The front right arm of our folding drone is a channel open below. This part closes it and steadies the speed controller inside. Quantity: 30,000 a year.

Datum: hinge axis; u along the arm, v across, z up from the arm's lower edge.
- Channel, inside: v -5.1 to -0.2 near the hinge, widening between u 18 and u 30 to v -5.1 to 4.8. Near the motor it widens again.
- The arm's lower edge steps up by 3 mm for u below 17.8, where the body's shoulder passes beneath.
- The arm offers two bosses at u 43 and u 84, v 0, with faces at z 4.2, for 1.7 mm screws.
- Controller: 35 x 13.2 x 1 mm, on edge along v 0, centred at u 63.5, lower edge at z 1.3.
- The leg's plate, radius 11.5 round u 113.3, v -2.9, lies against z 0 from below.

It carries no flight load, only rotor wash, rain splash and handling.

With no flight load to carry, a moulded PC-ABS strip 1.2 mm thick is enough. It lies inside the channel with 0.1 mm to each wall and flush with the lower edge, and it steps up by 3 mm near the hinge with the arm.

- Two tubes reach up to the arm's bosses. The screw heads sink into 3.5 mm counterbores and seat 3 mm up, so nothing stands proud below.
- The tubes also stop the controller lengthwise, with about 0.2 mm at each end.
- Two pairs of small ribs, 1.1 mm apart, hold the board's lower edge upright near its ends.
- Most of the outer end is cut to a radius of 11.2 mm round the motor's axis, so the leg's plate laps it there by 0.3 mm.

The tubes and ribs stand on the inner face and are drafted, so the mould opens straight without slides.

CAD program (CadQuery, mm):

```python
"""Front right cover. The brief's u and v are x and y here, but the arm's lower edge, the brief's z 0, lies at z 44."""

import math
import cadquery as cq

WALL, DRAFT = 1.2, 0.7
CLEAR = 1.9
COUNTERBORE = 3.5
TUBE = 5.6
FRONT_PIVOT, FRONT_MOTOR, FRONT_ANGLE = (27.5, -54.5), (122, -117), -32
BOARD = 1.0
ESC_LENGTH = 35
KNUCKLE_R = 8.5
ROOT_U = 17.8
POD_R = 11.5
COVER_SEAT, COVER_START, COVER_SHORT = 3, KNUCKLE_R + 0.2, 9.4


def reach(pivot, motor, angle):
    """Where the motor lies, along and across its arm."""
    dx, dy = motor[0] - pivot[0], motor[1] - pivot[1]
    c, s = math.cos(math.radians(angle)), math.sin(math.radians(angle))
    return dx * c + dy * s, dy * c - dx * s


POD = reach(FRONT_PIVOT, FRONT_MOTOR, FRONT_ANGLE)
BOTTOM, KNUCKLE = 44, 47
SCREWS = [(43, 0), (84, 0)]
BEAM = [(0, -6.3), (99, -6.3, 7), (107, -12), (110, 0), (110, 6), (29.5, 6, 1.5), (27, 2, 1.5), (ROOT_U, 1), (0, 1)]


def outline(points, inset=0.0, z=0.0):
    """A closed wire through counterclockwise corners (x, y) or (x, y, radius), moved in by inset."""
    ps = [cq.Vector(p[0], p[1], z) for p in points]
    corners = []
    for k, p in enumerate(ps):
        a, b = (p - ps[k - 1]).normalized(), (ps[(k + 1) % len(ps)] - p).normalized()
        inward = cq.Vector(-a.y - b.y, a.x + b.x, 0) * (1 / (1 + a.dot(b)))
        tip = p + inward * inset
        if len(points[k]) < 3:
            corners.append([tip])
            continue
        convex = math.copysign(1, a.cross(b).z)
        radius, half = max(points[k][2] - convex * inset, 0.2), math.acos(a.dot(b)) / 2
        crest = tip + inward.normalized() * (convex * radius * (1 / math.cos(half) - 1))
        corners.append([tip - a * (radius * math.tan(half)), crest, tip + b * (radius * math.tan(half))])
    edges = []
    for here, there in zip(corners, corners[1:] + corners[:1]):
        if len(here) == 3:
            edges.append(cq.Edge.makeThreePointArc(*here))
        edges.append(cq.Edge.makeLine(here[-1], there[0]))
    return cq.Wire.assembleEdges(edges)


def lean(height):
    return abs(height) * math.tan(math.radians(DRAFT))


# The strip that closes a right arm from below
z0, z1 = BOTTOM - 1, KNUCKLE + 2
beam = cq.Solid.makeLoft([outline(BEAM, WALL + 0.1, z0), outline(BEAM, WALL + 0.1 + lean(z1 - z0), z1)], True)

# The cover's underside steps up near the hinge
cover_end = POD[0] - COVER_SHORT
side = (
    cq.Workplane("XZ")
    .polyline([
        (COVER_START, KNUCKLE),
        (ROOT_U - 0.1, KNUCKLE),
        (ROOT_U + 0.1, BOTTOM),
        (cover_end, BOTTOM),
        (cover_end, BOTTOM + WALL),
        (ROOT_U + 0.1 + WALL, BOTTOM + WALL),
        (ROOT_U - 0.1 + WALL, KNUCKLE + WALL),
        (COVER_START, KNUCKLE + WALL),
    ])
    .close()
    .extrude(20, both=True)
)
pod = cq.Workplane("XY").center(*POD).circle(POD_R - 0.3).extrude(60)
cover = cq.Workplane(obj=beam).intersect(side).cut(pod)

# Screw bosses
root = BOTTOM + 0.6
boss_height = BOTTOM + COVER_SEAT + WALL - root
bosses = (
    cq.Workplane("XY", origin=(0, 0, root))
    .pushPoints(SCREWS)
    .circle((TUBE - 0.1) / 2 + lean(boss_height))
    .extrude(boss_height, taper=DRAFT)
)
cover = cover.union(bosses)

# Pairs of ribs that hold the speed controller upright by its corners
esc_u = SCREWS[0][0] + TUBE / 2 + 0.2 + ESC_LENGTH / 2
gap = BOARD / 2 + 0.05
jaw_height = BOTTOM + WALL + 1.5 - root
grow = lean(jaw_height)
for a in (1, -1):
    for b in (1, -1):
        jaw = (
            cq.Workplane("XY", origin=(esc_u + a * (ESC_LENGTH / 2 - 0.9), b * (gap + 0.6 + grow), root))
            .rect(1.6 + 2 * grow, 1.2 + 2 * grow)
            .workplane(offset=jaw_height)
            .rect(1.6, 1.2)
            .loft(ruled=True)
        )
        cover = cover.union(jaw)

# Counterbore from outside up to the head's seat, and the clearance hole beyond
counterbores = (
    cq.Workplane("XY", origin=(0, 0, BOTTOM - 1))
    .pushPoints(SCREWS)
    .circle(COUNTERBORE / 2 + lean(COVER_SEAT + 1))
    .extrude(COVER_SEAT + 1, taper=DRAFT)
)
clearances = (
    cq.Workplane("XY", origin=(0, 0, BOTTOM + COVER_SEAT - 0.1))
    .pushPoints(SCREWS)
    .circle(CLEAR / 2)
    .extrude(3.1)
)

result = cover.cut(counterbores).cut(clearances)
```
